This is the moving part of a check valve in a pump for hot acids and ultrapure water. It slides in a plain PTFE bore, 24 mm across and 37 mm long. At one end is a 15 mm port with a 0.5 mm x 45 degree chamfer, which it must close; the far wall should limit its lift to 5 mm.

A light plastic spring pushes it shut. The spring is 20.2 mm outside and 14 mm inside, and measures 23.5 mm from the far wall with the valve shut. Liquid enters at the port and has to leave through the middle of the spring, with at least 150 mm² all the way. When shut, the valve holds back 0.5 MPa. It works about 90 times a minute without pause, lying on its side. No metal, rubber or filler may touch the liquid. Yearly need: 3,200.

I turn it from virgin PTFE bar and cross-drill it. PTFE on PTFE slides without lubricant, and poppet and bore grow together, so 0.3 mm of clearance on diameter is enough.

The nose is a 45 degree cone from 12 to 18 mm, matching the chamfer. Shut, 0.5 MPa over 16 mm is 100 N, about 4 MPa on the seat. The cone enters the port by 2 mm, so a length of 34 mm gives the 5 mm lift in the 37 mm room.

Liquid passes round the 18 mm neck, through four 7.5 mm cross holes (177 mm²) and out by a 14 mm bore (154 mm²), the tightest place. The skirt is 20.5 mm long, so the poppet can't tip far. Inside it, a 20.7 mm cup takes the spring on a shoulder 15.5 mm from the nose and leaves a 1.5 mm wall.

The part in CadQuery (millimetres):

```python
"""Poppet."""

import cadquery as cq

CASE_BORE = 24
POPPET_D, POPPET_L, NOSE_D, NECK_D, NECK_L = CASE_BORE - 0.3, 34, 12, 18, 13.5
WAY_D, WAY_FROM, CROSS_D, CROSS_Z = 14, 4.5, 7.5, 9
CUP_D, CUP_FROM = 20.7, 15.5

poppet = (
    cq.Workplane("XZ")
    .polyline([
        (0, 0),
        (NOSE_D / 2, 0),
        (NECK_D / 2, (NECK_D - NOSE_D) / 2),
        (NECK_D / 2, NECK_L),
        (POPPET_D / 2, NECK_L),
        (POPPET_D / 2, POPPET_L),
        (0, POPPET_L),
    ])
    .close()
    .revolve(360, (0, 0, 0), (0, 1, 0))
    .faces(">Z").workplane().hole(CUP_D, POPPET_L - CUP_FROM)
    .faces(">Z").workplane().hole(WAY_D, POPPET_L - WAY_FROM)
)

for plane in ("YZ", "XZ"):
    cross = (
        cq.Workplane(plane, origin=(0, 0, CROSS_Z))
        .circle(CROSS_D / 2)
        .extrude(POPPET_D / 2, both=True)
    )
    poppet = poppet.cut(cross)

result = poppet
```
